- Lifts one corner of a 14 g indoor quadcopter; turns clockwise seen from above. Heights are from the motor's front face.
- Shaft: plain, 0.8 mm, standing 4.0 mm out. The motor's nose is 2.2 mm across and 0.5 mm high.
- The motor sits in a collar 1.3 mm high with a 4.1 mm opening round the shaft. The body nearby rises to 1.6 mm.
- The next rotor's axis is 32 mm away, with this propeller's mirror image, which turns anticlockwise. Guard struts stand 17.2 mm from the axis, and closer below 3.3 mm up.
- Upside down, the aircraft rests on its guard, 7.9 mm up.
- Thrust: 3.5 g in hover, about 5 g at full throttle, where the motor gives 0.29 mN m at 46,000 rpm. Blocked, it gives 1.0 mN m.
- It strikes furniture now and then, and the customer replaces it by hand.
- 400,000 a year.

At 46,000 rpm the blades must be light, and they must bend in a strike instead of splintering. PA6 does that, and moulding gives the twisted blades at this volume.

- **Diameter:** 29.6 mm leaves 2.4 mm to the next propeller and about 2 mm to the guard's struts.
- **Blades:** two, with 4.4 mm of chord at mid-span. The pitch falls from 28 degrees near the hub to 11 at the tip, as the blade's speed rises outward. Thickness falls from 0.65 to 0.35 mm. The thrust has to be confirmed on a bench.
- **Bore:** 0.86 mm with three flats at 0.72 mm, so each flat crushes 0.04 mm on the shaft. The grip must carry 0.29 mN m / 0.4 mm = 0.73 N at the shaft's surface, and 2.5 N if it is not to slip when blocked; that has to be tested.
- **Height:** the bore is blind and 3.2 mm deep. The shaft's end stops the hub 0.3 mm above the motor's nose. The hub's tip, at 5.4 mm, stays below the guard's top, and a dimple there hides the gate.
- **Marking:** the anticlockwise propeller has the same size and colour, and on this shaft it would push its corner down. So both blades carry a letter A on top, 1.5 mm high, 1.0 mm wide and raised 0.1 mm, 6 mm from the axis; one on each blade keeps the propeller in balance. The mirrored propeller's designer is asked for a B of the same size in the same place, which must not be mirrored with the blade. The leaflet shows which corners take which.

CAD program (CadQuery, mm):

```python
"""Propeller CW. z = 0 is the hub's foot, 0.8 mm above the motor's front face; MOTOR_Z and PROP_Z are heights above the floor on which the aircraft stands."""

import math
import cadquery as cq

SHAFT_OUT = 4
MOTOR_Z = 20.4  # front face of the can
PROP_Z = 21.2
HUB_D, HUB_BULGE_D, HUB_H, BLADE_Z = 2.7, 2.9, 4.7, 2.8
HUB_DIMPLE_D, HUB_DIMPLE_DEPTH = 0.9, 0.2  # hides the gate's scar
BORE_D, BORE_GRIP_D = 0.86, 0.72  # three flats in the bore crush on the 0.8 shaft
BLADE = [(0.7, 2.2, 30, 0.7), (2.5, 3.0, 28, 0.65), (5, 4.0, 23, 0.6), (7.5, 4.4, 19, 0.6), (10, 4.2, 16, 0.6),
         (12, 3.6, 14, 0.55), (13.5, 2.9, 12, 0.5), (14.4, 1.9, 11, 0.45), (14.8, 0.8, 11, 0.35)]  # radius, chord, pitch angle, thickness
CAMBER = 0.07  # of the chord
LETTER = [(5.6, -0.21), (5.25, -0.3), (5.25, -0.5), (6.75, -0.12)]  # half the outline of the A on each blade: radius, y
LETTER_EYE = [(5.8, -0.16), (6.43, 0), (5.8, 0.16)]
LETTER_RISE = 0.1


def polar(r, angle):
    return r * math.cos(math.radians(angle)), r * math.sin(math.radians(angle))


def turned(point, angle):
    """A point turned about z."""
    c, s = polar(1, angle)
    return (point[0] * c - point[1] * s, point[0] * s + point[1] * c, *point[2:])


def blade_point(row, along, across, hand):
    """A point of a blade section: along the chord from -1 to 1, across the thickness from -1 to 1."""
    radius, chord, pitch, thick = row
    y, z = turned((along * chord / 2, CAMBER * chord * (1 - along ** 2) + across * thick / 2), pitch)
    return radius, hand * y, BLADE_Z + z


def blade_section(row, hand):
    points = [cq.Vector(*blade_point(row, *polar(1, a), hand)) for a in range(-90, 270, 30)]
    return cq.Wire.assembleEdges([cq.Edge.makeSpline(points, periodic=True, parameters=list(range(13)))])


hand = -1

blade = cq.Workplane(obj=cq.Solid.makeLoft([blade_section(row, hand) for row in BLADE]))

letter = (
    cq.Workplane("XY", origin=(0, 0, BLADE_Z + 0.35))  # starts inside the blade
    .polyline(LETTER + [(r, -y) for r, y in LETTER[::-1]]).close()
    .polyline(LETTER_EYE).close()
    .extrude(1)
    .intersect(blade.translate((0, 0, LETTER_RISE)))  # its top follows the blade's
)

prop = (
    cq.Workplane("YZ")
    .moveTo(HUB_BULGE_D / 2, BLADE_Z)
    .spline([(HUB_BULGE_D * 0.36, HUB_H - 0.6), (0, HUB_H)], tangents=[(0, 1), (-1, 0)], includeCurrent=True)
    .lineTo(0, 0)
    .lineTo(HUB_D / 2, 0)
    .close()
    .revolve(360, (0, 0, 0), (0, 1, 0))
)
for part in (blade, letter):
    for angle in (0, 180):
        prop = prop.union(part.rotate((0, 0, 0), (0, 0, 1), angle))

bore_depth = MOTOR_Z + SHAFT_OUT - PROP_Z
bore = (
    cq.Workplane("XY").circle(BORE_D / 2).extrude(bore_depth)
    .intersect(cq.Workplane("XY").polygon(3, BORE_GRIP_D / math.cos(math.pi / 3)).extrude(bore_depth))
)
dimple = cq.Solid.makeCone(HUB_DIMPLE_D / 2 - 0.05, HUB_DIMPLE_D / 2 + 0.1, 2 * HUB_DIMPLE_DEPTH,
                           pnt=cq.Vector(0, 0, HUB_H - HUB_DIMPLE_DEPTH))
lead_in = cq.Solid.makeCone(BORE_D / 2 + 0.15, BORE_GRIP_D / 2 - 0.02, 0.35)

result = prop.cut(bore).cut(cq.Workplane(obj=dimple)).cut(cq.Workplane(obj=lead_in))
```
